This is the front half of a toy robot's head, which turns 30 degrees each way. Heights are from the head's underside, widths from the neck's axis; the rear half meets it on the plane through that axis.

- Neck: a 20 mm tube rising to height 20, held between the halves.
- Rear half: 8.6 mm hollow posts, open to a driver from behind, at height 12 in the middle (through the neck tube) and at height 64, 17 to each side.
- Face mask: 2 mm pegs at height 38, 16 to each side, and at height 20 in the middle.
- Visor: 2 mm pegs at height 42, 6 to each side.
- Two 3 mm lamps at height 52, 8 to each side.
- Infrared receiver at height 48, lens 4.5 mm, which must see 60 degrees all round.

A cannon stands 36 mm to the right of the axis, from height 23 to 55. Children lift the 1.6 kg robot by its head; the test pull is 90 N. It must look like steel. 60,000 a year.

A painted shell with many small seats, all facing forward or back, suits injection moulding in ABS. It is drawn along the line of sight, with 2 mm walls and flanks that lean 1.5 degrees.

Three 5.4 mm bosses take 2.6 mm tapping screws from the rear half's posts, so no screw shows in the face. They are kept to 16 mm so that their core pins stay short. The lower one meets the post that passes through the neck tube, and that post carries the pull. A half-round seat of 20.1 mm closes on the tube.

The lamps sit in 3.05 mm bores. The receiver rests on an 11 mm pad, behind a hole that flares at 60 degrees so the wall shades none of its field. Mask and visor get 2.1 mm peg holes.

The skull is an oval 66 mm wide and 37 deep in front. Turned 30 degrees it reaches about 35 mm sideways with its relief, which clears the cannon by 1 mm. Brow and cheek relief stands 0.9 to 1.2 mm high.

The model, in CadQuery:

```python
"""Helmet front. The head's underside is at z = 394 and the neck's axis at x = y = 0; the face looks to -y, and its own right is -x."""

import math
import cadquery as cq

WALL = 2.0
GROOVE = 0.8
RELIEF = 1.2
LOW_RELIEF = 0.9
PIN_DRAFT, CORE_DRAFT, SHELL_DRAFT = 0.7, 0.6, 1.5
SECTIONS = 24  # sections of a loft
PLAY = 0.2
SCREW_LENGTH = 8
PILOT_D = 2.1
BOSS_D = 5.4
BOSS_LONGEST = 16
NECK_D = 20
NECK_KEY_Z = 406
MASK_PEGS, VISOR_PEGS, EYES = ((-16, 432), (16, 432), (0, 414)), ((-6, 436), (6, 436)), ((-8, 446), (8, 446))
RECEIVER_Z, RECEIVER_LENS, RECEIVER_FIELD = 442, (4.5, 2.6), 60  # behind the visor
EYE_Y = -29


def tan(a):
    return math.tan(math.radians(a))


def flipped(points):
    return tuple((-x, z) for x, z in reversed(points))


def both(*points):
    """A symmetric outline from its right half."""
    return points + flipped([p for p in points if p[0]])


def slab(*outlines):
    """Outlines (x, z) extruded to the front."""
    plan = cq.Workplane("XZ", origin=(0, -2, 0))
    for points in outlines:
        plan = plan.polyline(points).close()
    return plan.extrude(78)


def turned(x, z, profile):
    """A profile of (diameter, y) pairs, revolved about the line along Y through (x, z). It is closed over the axis."""
    points = [(profile[0][1], 0), *((y, d / 2) for d, y in profile), (profile[-1][1], 0)]
    return cq.Workplane("YZ", origin=(x, 0, z)).polyline(points).close().revolve(360, (0, 0, 0), (1, 0, 0))


def post(x, z, d, y0, y1, draft=PIN_DRAFT):
    """A round post or hole of diameter d at y0; it narrows toward y1 by the draft (widens, if that is negative)."""
    return turned(x, z, [(d, y0), (d - 2 * abs(y1 - y0) * tan(draft), y1)])


def eased(rows, count):
    """Rows at even steps on curves through the given ones, which never overshoot."""
    steps = [math.hypot(b[0] - a[0], max(abs(v - u) for u, v in zip(a[1:-1], b[1:-1]))) for a, b in zip(rows, rows[1:])]
    rates = [[(v - u) / h for u, v in zip(a, b)] for a, b, h in zip(rows, rows[1:], steps)]
    slopes = [rates[0], *([2 * p * q / (p + q) if p * q > 0 else 0 for p, q in zip(a, b)] for a, b in zip(rates, rates[1:])), rates[-1]]
    out = []
    for i in range(count):
        s, k = i * sum(steps) / (count - 1), 0
        while k < len(steps) - 1 and s > steps[k]:
            s, k = s - steps[k], k + 1
        t, h = s / steps[k], steps[k]
        out.append(
            tuple(
                (1 + 2 * t) * (1 - t) ** 2 * a + t * (1 - t) ** 2 * h * p + t * t * (3 - 2 * t) * b + t * t * (t - 1) * h * q
                for a, b, p, q in zip(rows[k], rows[k + 1], slopes[k], slopes[k + 1])
            )
        )
    return out


def stations(form, wall, count):
    """Rows (z, x from, x to, depth, fullness) of a form, wall inside the outer face, with its ends closed."""
    rows, start, end = form
    near = [(rows[max(k - 1, 0)], rows[min(k + 1, len(rows) - 1)]) for k in range(len(rows))]
    rows = [
        (r[0], *(r[i] + way * wall * math.hypot(1, (b[i] - a[i]) / (b[0] - a[0])) for i, way in ((1, 1), (2, -1), (3, -1))), r[4])
        for r, (a, b) in zip(rows, near)
    ]
    for way, (length, round_, full) in ((1, start), (-1, end)):
        (z, x0, x1, deep, n), *rest = rows[::way]
        lean, ends = deep * tan(2 * SHELL_DRAFT), []
        for f in (-0.7 / deep, 0.03, 0.1, 0.2, 0.35, 0.5, 0.65, 0.78, 0.88, 0.95, 0.985, 1):
            half = (x1 - x0) / 2 * ((max(f, -0.03) + 0.08) / 1.08) ** round_
            rise = (length - wall - lean) * (1 - (1 - max(f, 0) ** full) ** (1 / full)) + lean * f
            ends.append((z + way * (wall + rise), (x0 + x1) / 2 - half, (x0 + x1) / 2 + half, deep * f, n))
        rows = (ends + rest)[::way]
    return eased(rows, count)


def arch(n, count=12):
    """Evenly spaced points over the upper half of a unit superellipse, and their spacing."""
    turns = [k * math.pi / 300 for k in range(1, 300)]
    fine = [1 + 0j, *(complex(math.copysign(abs(math.cos(t)) ** (2 / n), math.cos(t)), math.sin(t) ** (2 / n)) for t in turns), -1 + 0j]
    run = [0]
    for a, b in zip(fine, fine[1:]):
        run.append(run[-1] + abs(b - a))
    points, i = [fine[0]], 0
    for k in range(1, count):
        s = run[-1] * k / count
        while run[i + 1] <= s:
            i += 1
        points.append(fine[i] + (fine[i + 1] - fine[i]) * (s - run[i]) / (run[i + 1] - run[i]))
    return [*points, fine[-1]], run[-1] / count


def skin(form, wall=0.0, past=1.0):
    """The front half of a form, wall inside its outer face, lofted from a little past the parting. Its flanks lean in by the draft."""
    wires = []
    for z, x0, x1, deep, n in stations(form, wall, SECTIONS):
        half, high, (curve, step) = (x1 - x0) / 2, deep + past, arch(n)
        lean = min(high * tan(SHELL_DRAFT), half / 2)
        points = [cq.Vector((x0 + x1) / 2 + p.real * (half - lean * p.imag), past - p.imag * high, z) for p in curve]
        ways = [cq.Vector(-lean * step, way * high * step, 0) for way in (-1, 1)]
        spline = cq.Edge.makeSpline(points, tangents=ways, parameters=[float(k) for k in range(len(points))], scale=False)
        wires.append(cq.Wire.assembleEdges([spline, cq.Edge.makeLine(points[-1], points[0])]))
    return cq.Solid.makeLoft(wires)


def depth(forms, x, z, wall=0.0):
    """How far the outermost of these forms stands from the parting at (x, z)."""
    found = [0]
    for form in forms:
        rows = stations(form, wall, 120)
        for a, b in zip(rows, rows[1:]):
            if a[0] <= z < b[0]:
                _, x0, x1, deep, n = (p + (q - p) * (z - a[0]) / (b[0] - a[0]) for p, q in zip(a, b))
                found.append(deep * max(1 - abs((2 * x - x0 - x1) / (x1 - x0 - deep * tan(SHELL_DRAFT))) ** n, 0) ** (1 / n))
    return max(found)


# Smooth bodies along Z. Rows: z, x from, x to, depth to the front, fullness (2 an ellipse, 5 nearly square).
# Each end is closed by (length, roundness from the front: 1 a dome and 0.2 nearly square, fullness from the side).
SKULL = (
    ((394, -25, 25, 35, 2.3), (420, -30, 30, 37, 2.2), (436, -32, 32, 37, 2.1), (476, -33, 33, 37, 2.1)),
    (13, 0.45, 2.4), (34, 0.95, 2.1),
)
CREST = (((455, -10, 10, 37, 5), (478, -9, 9, 36, 5)), (6, 0.15, 2.5), (16, 0.15, 2.2))
HELMET = (SKULL, CREST)
SCREWS = ((0, NECK_KEY_Z), (-17, 458), (17, 458))
BROW_PLATE = both((0, 451.6), (6.8, 451.6), (12, 456), (17, 467), (0, 471))
CHEEK_GUARD = ((18.2, 410.5), (21, 409.5), (26, 421), (28.5, 436), (28.5, 452), (27.6, 452), (22.2, 437), (23.7, 425.8), (18.6, 418.5))
CREST_SLIT = ((-6, 463), (6, 463), (6, 465.5), (-6, 465.5))


def bodies(wall=0.0):
    """The front halves of the skull and the crest as one solid."""
    return skin(SKULL, wall, 1 + wall / 4).fuse(skin(CREST, wall, 1 + wall / 4 + 1 / 5))


def seat_level(x, z):
    """The y at which a front boss meets its well: 2 mm in front of the parting, unless the boss would be too long or too short."""
    room = round(depth(HELMET, x, z, WALL))
    return max(min(-2, BOSS_LONGEST - room), SCREW_LENGTH - room)


def pilot(x, z, level, d=PILOT_D):
    """The cored hole of a boss, from its top at that level down to the wall, or as deep as a core pin may go."""
    floor = min(depth(HELMET, x + u, z + v, WALL) for u, v in ((d / 2, 0), (-d / 2, 0), (0, d / 2), (0, -d / 2)))
    return post(x, z, d + tan(CORE_DRAFT), level + 0.5, -min(floor, 9 * d - level), CORE_DRAFT)


def boss(x, z, level, d=BOSS_D):
    """A boss with its top at the level, which runs out to the wall of a half shell."""
    return post(x, z, d, level, -70, -PIN_DRAFT)


def receiver_window(y):
    """A hole for the lens, flared so that it shades none of the receiver's field."""
    d, run = RECEIVER_LENS[0] + PLAY, 3.4
    return turned(0, RECEIVER_Z, [(d, y + 1), (d, y - 0.6), (d + 2 * run * tan(RECEIVER_FIELD), y - 0.6 - run)])


# the y of the receiver's face, whose lens then reaches the outside of the helmet
receiver_seat = -round(depth([SKULL], 0, RECEIVER_Z) - RECEIVER_LENS[1] - 0.1, 1)

part = (
    cq.Workplane(obj=bodies())
    .union(slab(BROW_PLATE).intersect(skin(SKULL, -RELIEF)))
    .union(slab(CHEEK_GUARD, flipped(CHEEK_GUARD)).intersect(skin(SKULL, -LOW_RELIEF)))
    .cut(slab(CREST_SLIT).cut(skin(CREST, GROOVE)))
    .cut(bodies(WALL))
    .cut(cq.Workplane("XY").box(1200, 200, 1200, centered=(True, False, True)))
)

# sockets for the eye lamps and the receiver
bosses = boss(0, RECEIVER_Z, receiver_seat, 11)
for x, z in SCREWS:
    bosses = bosses.union(boss(x, z, seat_level(x, z)))
for x, z in EYES:
    bosses = bosses.union(boss(x, z, EYE_Y))
part = part.union(bosses.intersect(bodies(WALL / 2)))  # ended inside the wall

for x, z in SCREWS:
    part = part.cut(pilot(x, z, seat_level(x, z)))
part = part.cut(cq.Workplane("YX", origin=(0, 0, 400)).circle((NECK_D + 0.1) / 2).extrude(10))
for x, z in EYES:
    part = part.cut(post(x, z, 3.05, -38, EYE_Y + 1, -CORE_DRAFT))
part = part.cut(receiver_window(receiver_seat))
for x, z in MASK_PEGS + VISOR_PEGS:
    part = part.cut(post(x, z, 2 + 0.1, -depth([SKULL], x, z) - 4, 4 - depth([SKULL], x, z, WALL), 0))

result = part
```
